- The eye from which a 1 t chain hoist hangs under a beam clamp. It swings on the clamp's pivot pin so that it hangs plumb.
- Datum: the pin's axis. The pin is 17.7 mm in diameter.
- It fits between two painted jaw plates 55.8 mm apart.
- The hoist's hook is 22 mm thick and 28 mm deep in section, and must pass through under the pin. It should seat no more than 50 mm below the datum.
- A screw crosses as low as 31 mm above the datum, and the shackle must swing clear of it.
- Proof load 12.3 kN straight down, with no permanent set.
- No welds may carry load.
- Damp workshops. 4,000 a year.

With no welds allowed, a closed eye at 4,000 a year points to a drop forging. I use 42CrMo4, hardened and tempered after machining, then painted. The dies part through the plane of the eye, with 6 degrees of draft.

The eye is 26 mm wide and ends 45 mm below the pin's axis, leaving 36 mm under the pin for the hook. It also runs 12 mm above the axis and closes with a 10 mm bridge. That leaves two solid ears to bore, close to the plates. The top is 22 mm up, clear of the screw.

The boss is 54 mm long, which leaves 0.9 mm a side for as-forged ends. One end gets a 21 mm spot face, so the drill for the 18 mm bore starts clear of the parting ridge.

The legs taper to about 12.5 × 15 mm at the bow. Taken as a plain beam, the bow sees roughly 400 MPa at proof load, hence the heat treatment.

CAD program (CadQuery, mm):

```python
"""Shackle."""

import cadquery as cq

PLATE_T = 4.76  # the stock plate nearest to 5
PIVOT_HOLE = 18
SIDE_PLAY = 0.6  # between painted faces: outlasts the scatter of plate and paint
DEPTH = 76
OUTER_GAP = round(DEPTH - 2 * PLATE_T, 1)
INNER_GAP = round(OUTER_GAP - 2 * (PLATE_T + SIDE_PLAY), 1)
EYE_W, EYE_L = 26, 45  # below the pivot; the pin leaves 26 x 36 for the top hook of a 1 t hoist
EYE_TOP, EYE_R, BRIDGE = 12, 5, 10  # the eye closes above the pin, so the bore lies in two solid ears
LEG_W, LEG_T, BOW_T = 12.5, 24, 15  # the legs taper from the boss to the bow
BOSS_R, BOSS_L = 15, INNER_GAP - 1.8  # the ends stay as forged
SPOT_D, SPOT_DEPTH = 21, 1.5  # takes off the parting ridge where the drill enters
DRAFT, NECK_R, FORGED_R = 6, 15, 4
PIVOT_Z = EYE_L + LEG_W


def shackle_forging():
    """Parted at z = 0; the boss lies along x and the eye hangs toward -y."""
    bow_r, bow_y, top = EYE_W / 2 + LEG_W, EYE_W / 2 - EYE_L, EYE_TOP + BRIDGE
    side_x = BOSS_L / 2
    flare_x, flare_y = (side_x + bow_r) / 2, bow_y / 2
    outline = (
        cq.Workplane("XY")
        .moveTo(-side_x, 2 * BOSS_R)
        .lineTo(side_x, 2 * BOSS_R)
        .lineTo(side_x, 0)
        .tangentArcPoint((flare_x, flare_y), relative=False)
        .tangentArcPoint((bow_r, bow_y), relative=False)
        .threePointArc((0, bow_y - bow_r), (-bow_r, bow_y))
        .tangentArcPoint((-flare_x, flare_y), relative=False)
        .tangentArcPoint((-side_x, 0), relative=False)
        .close()
        .extrude(BOSS_R + 1, taper=DRAFT)
    )
    eye = (
        cq.Workplane("XY")
        .moveTo(-EYE_W / 2, bow_y)
        .threePointArc((0, -EYE_L), (EYE_W / 2, bow_y))
        .lineTo(EYE_W / 2, EYE_TOP - EYE_R)
        .tangentArcPoint((-EYE_R, EYE_R))
        .lineTo(-EYE_W / 2 + EYE_R, EYE_TOP)
        .tangentArcPoint((-EYE_R, -EYE_R))
        .close()
        .extrude(BOSS_R + 1, taper=-DRAFT)
    )
    legs = (
        cq.Workplane("YZ")
        .polyline([(0, -LEG_T / 2), (0, LEG_T / 2), (-PIVOT_Z - 1, BOW_T / 2), (-PIVOT_Z - 1, -BOW_T / 2)])
        .close()
        .extrude(BOSS_L, both=True)
    )
    keyhole = (
        cq.Workplane("YZ")
        .center((top - BOSS_R) / 2, 0)
        .slot2D(top + BOSS_R, 2 * BOSS_R)
        .extrude(BOSS_L, both=True)
        .union(legs)
        .edges("|X")
        .edges(cq.selectors.BoxSelector((-BOSS_L, -BOSS_R, -BOSS_R), (BOSS_L, -1, BOSS_R)))
        .fillet(NECK_R)
    )
    half = outline.cut(eye).intersect(keyhole)

    flanks = half.faces().filter(lambda f: 0.05 < abs(f.normalAt().z) < 0.15).edges().vals()
    crown = half.faces().filter(lambda f: f.normalAt().z > 0.3).edges().vals()
    rim = [e for e in crown if any(e.isSame(f) for f in flanks)]
    half = half.newObject(rim).fillet(FORGED_R)
    return half.union(half.mirror("XY"))


shackle = (
    shackle_forging()
    .copyWorkplane(cq.Workplane("YZ", origin=(BOSS_L / 2, 0, 0)))
    .pushPoints([(0, 0)])
    .cboreHole(PIVOT_HOLE, SPOT_D, SPOT_DEPTH)
)

result = shackle
```
